- Stiffens the sheet deck of a welding cart from below, across its width.
- The deck is a channel, open downward: 792 mm between the insides of its skirts, with a 4 mm inside radius at each bend.
- Beside the member the skirts hang at least 65 mm below the deck's underside, and the member must stay hidden behind them.
- Load: at worst the cart, its arm and the work, 2.7 kN, at the middle of one member.
- It lies against the deck's flat underside along its whole length.
- Workshop floor, dust and some damp.
- 180 a year, three to a cart.

If I let one member carry the whole load alone over its length, the moment is 2.7 kN × 0.784 m / 4 = 0.53 kN·m. A square steel tube of 40 × 40 × 3 mm has a section modulus of about 4800 mm³, so it sees 110 MPa. A 30 mm tube with the same wall would see 200 MPa or more, too near the yield of S235.

The tube is 40 mm deep and stays well behind the 65 mm skirts. Its flat side lies on the deck for welding.

The length is 784 mm, which leaves 4 mm at each end. That clears the deck's bend radius, so the tube sits flat without coped corners. Stock tube sawn square is all it takes; there are no holes.

CAD program (build123d, mm):

```python
"""Cross member."""

from build123d import *

TUBE_CORNER = 1.5  # EN 10305-5 tube, outside radius over wall
SHEET = 3
DECK_T = 4
DECK_HALF = 400
MEMBER = 40
MEMBER_L = 2 * (DECK_HALF - 2 * DECK_T)


def box_tube(w, h, wall, length):
    with BuildSketch() as sketch:
        RectangleRounded(w, h, TUBE_CORNER * wall)
        RectangleRounded(w - 2 * wall, h - 2 * wall, (TUBE_CORNER - 1) * wall, mode=Mode.SUBTRACT)
    extrude(sketch.sketch, length)


with BuildPart() as member:
    box_tube(MEMBER, MEMBER, SHEET, MEMBER_L)

result = member.part
```
